A crop-spraying drone stands on six legs, which also carry its tank and hold its arms when they hang folded, so 6,000 are needed a year. With heights from the ground and radii from the drone's centre, the leg's head enters a socket of 28 × 20 mm between radii 175 and 203 mm, open below at 322 mm, with a radial M5 screw at 331.5 mm; the tank's underside has an M4 thread at radius 160 mm and height 229 mm, which may stray 2.2 mm radially and 1.2 mm sideways, and whose screw has a 12 mm washer under its head; and the folded arm, a 24 mm tube, passes the foot at radius 228 mm and must stay put against 3 N m about a hinge at 349 mm, yet come free by hand. A hard landing puts 350 N on a 16 mm rubber pad at radius 204 mm, and a caught foot adds 60 N sideways.

One moulding can be strut, tank bracket and clip, so I use PA6-GF30, parted on the leg's middle plane.

Two flanges, 20 × 2.6 mm, carry the load. Crossed 1.5 mm ribs on a 2.6 mm web tie them together, which keeps walls thin and even. The sideways 60 N gives 19 N m at the socket; on 347 mm³ that is 56 MPa, and the 350 N adds about 6: the governing case.

The head fills the socket for 19 mm, and a 5.5 mm hole takes the cross screw. A spur 9 mm thick reaches in under the tank. Its slot, 8.7 × 6.7 mm, takes the stray of the tank's thread in both directions at once, because its corners are rounded by only 2 mm, like the screw itself. Corners of 3.1 mm, which make the ends nearly round, would leave a screw that is 1.2 mm off sideways only 1.6 of the 2.2 mm radially.

The foot ends in a fork 24.8 mm wide. Barbs narrow its mouth to about 23 mm, so the prongs, some 2.6 mm thick, spring apart round the tube. I estimate 30 N to pull it out, to be tested; the arm's weight asks about 9 N there. The pad pushes into a blind 16 mm hole.

CAD program (CadQuery, mm):

```python
"""Leg. Lattice leg: its spur carries the tank, and its forked foot clips the folded arm. About 30 N (10 N m) pull the tube out; the arm's weight gives 2.9 N m at most."""

import math
import cadquery as cq

AXIS_Z = 364  # height of the arms' centre lines
HINGE_R, PIVOT_DROP, FOLD = 225, 15, 92
DRAFT = 1
CLEAR_M5 = 5.5
THUMB_Z = -32.5
LEG_T, LEG_TOP, LEG_HEAD, LEG_FLANGE, LEG_WEB, LEG_RIB = 20, 341, 322, 2.6, 2.6, 1.5
LEG_IN, LEG_OUT, ANKLE_IN, ANKLE_OUT, KNEE_IN, KNEE_Z = 175, 203, 200, 215, 183, 200
SPUR_TIP, SPUR_TOP, SPUR_T, SPUR_SCREW_R = 153, 229, 9, 160
SPUR_SLOT, SPUR_SLOT_CORNER = (8.7, 6.7), 2  # corners no rounder than the M4 screw, so that it can stray both ways at once
LATTICE_Z = (15, 37, 59, 81, 103, 126, 150, 175, 201, 229, 260, 291, LEG_HEAD)
SOLE_Z, FOOT_TOP, HEEL_R, HEEL_D, TOE_R, TOE_W, FORK_D, FORK_CORNER = 3, 15, 205, 27, 236, 30, 24.8, 5
BARB_THROAT = 23
BARB_X = (1.2, 3.4)
TIE_NOTCH_Z, TIE_NOTCH = 201, (3, 2)  # notches for a cable tie in the outer flange
BUMPER_R, BUMPER_D, BUMPER_DEPTH = 204, 16, 8
FOOT_CORE, FOOT_CORE_D, FOOT_CORE_DEPTH, SIDE_POCKET = (212, 10), 5, 9, (4.5, 5.5)
TUBE_D = 24
FORK_R = HINGE_R + PIVOT_DROP / math.sin(math.radians(FOLD)) + (AXIS_Z - PIVOT_DROP - SOLE_Z) / math.tan(math.radians(FOLD)) - TUBE_D / 2
FOLDED_R = FORK_R + TUBE_D / 2
UP = (0, 0, 1)
OUT = (1, 0, 0)
SIDES = (1, -1)


def outline(points):
    """A closed outline; a third number rounds that corner."""
    sketch = cq.Sketch().polygon([point[:2] for point in [*points, points[0]]])
    for u, v, *radius in points:
        if radius:
            sketch = sketch.reset().vertices(cq.selectors.NearestToPointSelector((u, v, 0))).fillet(radius[0])
    return sketch.reset()


def peg(at, way, d, length, draft):
    """A round boss from a point along a direction, narrowing by its draft."""
    return cq.Solid.makeCone(d / 2, d / 2 - length * math.tan(math.radians(draft)), length, cq.Vector(*at), cq.Vector(*way))


def flank():
    """A workplane on the leg's side face."""
    return cq.Workplane("XZ", origin=(0, -LEG_T / 2, 0))


def leg_edges(z):
    """The leg's inner and outer edge at height z."""
    def between(a, za, b, zb):
        return a + (b - a) * (z - za) / (zb - za)
    inner = between(ANKLE_IN, FOOT_TOP, KNEE_IN, KNEE_Z) if z < KNEE_Z else LEG_IN if z > SPUR_TOP else between(KNEE_IN, KNEE_Z, LEG_IN, SPUR_TOP)
    return inner, between(ANKLE_OUT, FOOT_TOP, LEG_OUT, LEG_HEAD) if z < LEG_HEAD else LEG_OUT


def lattice_windows():
    """The triangles between crossed ribs and a middle rib, and the pockets of head and spur."""
    inset = LEG_FLANGE - LEG_RIB / 2
    nodes = [[cq.Vector(edge + s * inset, z) for edge, s in zip(leg_edges(z), SIDES)] for z in LATTICE_Z]
    crossings = [sum(low + high, cq.Vector()) / 4 for low, high in zip(nodes, nodes[1:])]
    spine = [sum(nodes[0], cq.Vector()) / 2, *crossings, sum(nodes[-1], cq.Vector()) / 2]
    triangles = [(low[k], high[k], crossing) for low, high, crossing in zip(nodes, nodes[1:], crossings) for k in (0, 1)]
    triangles += [(below, above, node) for below, above, pair in zip(spine, spine[1:], nodes) for node in pair]
    windows = [flank().polyline([(p.x, p.y) for p in corners]).close().offset2D(-LEG_RIB / 2, "intersection") for corners in triangles]
    windows.append(flank().polyline([(SPUR_SCREW_R + 7.5, SPUR_TOP - 3), (SPUR_SCREW_R + 7.5, SPUR_TOP - SPUR_T + 4), (KNEE_IN - 3, KNEE_Z + 9), (LEG_IN, SPUR_TOP - 3)]).close())
    for z in (AXIS_Z + THUMB_Z - 6.3, AXIS_Z + THUMB_Z + 5.7):
        windows.append(flank().center((LEG_IN + LEG_OUT) / 2, z).rect(LEG_OUT - LEG_IN - 2 * LEG_FLANGE, 2.2))
    return cq.Workplane("XY").newObject([window.extrude((LEG_WEB - LEG_T) / 2, taper=0.6).val() for window in windows])


def fork_room():
    """The room between the foot's prongs, with a barb and a lead-in on each."""
    foot, crest = (FOLDED_R + x for x in BARB_X)
    half = [(FORK_R, FORK_D / 2, FORK_CORNER), (foot, FORK_D / 2), (crest, BARB_THROAT / 2, 2), (TOE_R + 1, FORK_D / 2 + 0.7), (TOE_R + 20, FORK_D / 2 + 0.7)]
    plan = outline([(x, -y, *r) for x, y, *r in half] + half[::-1])
    return cq.Workplane("XY", origin=(0, 0, SOLE_Z)).placeSketch(plan).extrude(FOOT_TOP, taper=0.6)


side_view = [(ANKLE_IN, FOOT_TOP - 4), (ANKLE_OUT, FOOT_TOP - 4), (ANKLE_OUT, FOOT_TOP), (LEG_OUT, LEG_HEAD), (LEG_OUT, LEG_TOP), (LEG_IN, LEG_TOP), (LEG_IN, SPUR_TOP),
             (SPUR_TIP, SPUR_TOP), (SPUR_TIP, SPUR_TOP - SPUR_T), (SPUR_SCREW_R + 8.5, SPUR_TOP - SPUR_T), (KNEE_IN - 3, KNEE_Z + 4), (KNEE_IN, KNEE_Z - 4), (ANKLE_IN, FOOT_TOP)]
# a loft keeps the inner corners sharp under the draft
middle = cq.Wire.makePolygon([cq.Vector(x, 0, z) for x, z in side_view], close=True)
rim = middle.offset2D(-LEG_T / 2 * math.tan(math.radians(0.6)), "intersection")[0].translate(cq.Vector(0, -LEG_T / 2, 0))
half = cq.Workplane(obj=cq.Solid.makeLoft([middle, rim], True)).cut(lattice_windows())
for at, size, depth in (((SPUR_SCREW_R, SPUR_TOP - SPUR_T / 2), (10, SPUR_T - 4.6), SIDE_POCKET[0]),
                        (((LEG_IN + LEG_OUT) / 2, AXIS_Z + THUMB_Z - 0.3), (LEG_OUT - LEG_IN - 2 * LEG_FLANGE, 4.6), SIDE_POCKET[1]),
                        ((leg_edges(TIE_NOTCH_Z)[1], TIE_NOTCH_Z), (4 * LEG_FLANGE, TIE_NOTCH[0]), TIE_NOTCH[1])):
    half = half.cut(flank().center(*at).rect(*size).extrude(-depth, taper=DRAFT))

plan = [(HEEL_R - HEEL_D / 2, 0), (HEEL_R - HEEL_D / 2 + 1, -HEEL_D / 2 + 1, 10), (FORK_R - 2, -TOE_W / 2, 20), (TOE_R, -TOE_W / 2), (TOE_R + 0.3, 0)]
foot = (
    cq.Workplane("XZ")
    .polyline([(HEEL_R - HEEL_D, SOLE_Z), (TOE_R + 1, SOLE_Z), (TOE_R + 1, SOLE_Z + 3), (ANKLE_OUT + 2, FOOT_TOP), (HEEL_R - HEEL_D, FOOT_TOP)])
    .close()
    .extrude(TOE_W / 2 + 1, taper=0.6)
    .intersect(cq.Workplane("XY").placeSketch(outline(plan)).extrude(FOOT_TOP))
)

leg = half.union(foot).mirror("XZ", union=True)
leg = leg.cut(fork_room())
leg = leg.cut(peg((BUMPER_R, 0, SOLE_Z), UP, BUMPER_D, BUMPER_DEPTH, 0.6))
for side in SIDES:
    leg = leg.cut(peg((FOOT_CORE[0], side * FOOT_CORE[1], SOLE_Z), UP, FOOT_CORE_D, FOOT_CORE_DEPTH, DRAFT))
leg = leg.cut(peg((LEG_IN - 1, 0, AXIS_Z + THUMB_Z), OUT, CLEAR_M5, 30, -0.6))
slot = cq.Sketch().rect(*SPUR_SLOT).vertices().fillet(SPUR_SLOT_CORNER).reset()
leg = leg.cut(cq.Workplane("XY", origin=(SPUR_SCREW_R, 0, SPUR_TOP)).placeSketch(slot).extrude(-SPUR_T, taper=0.6))

result = leg
```
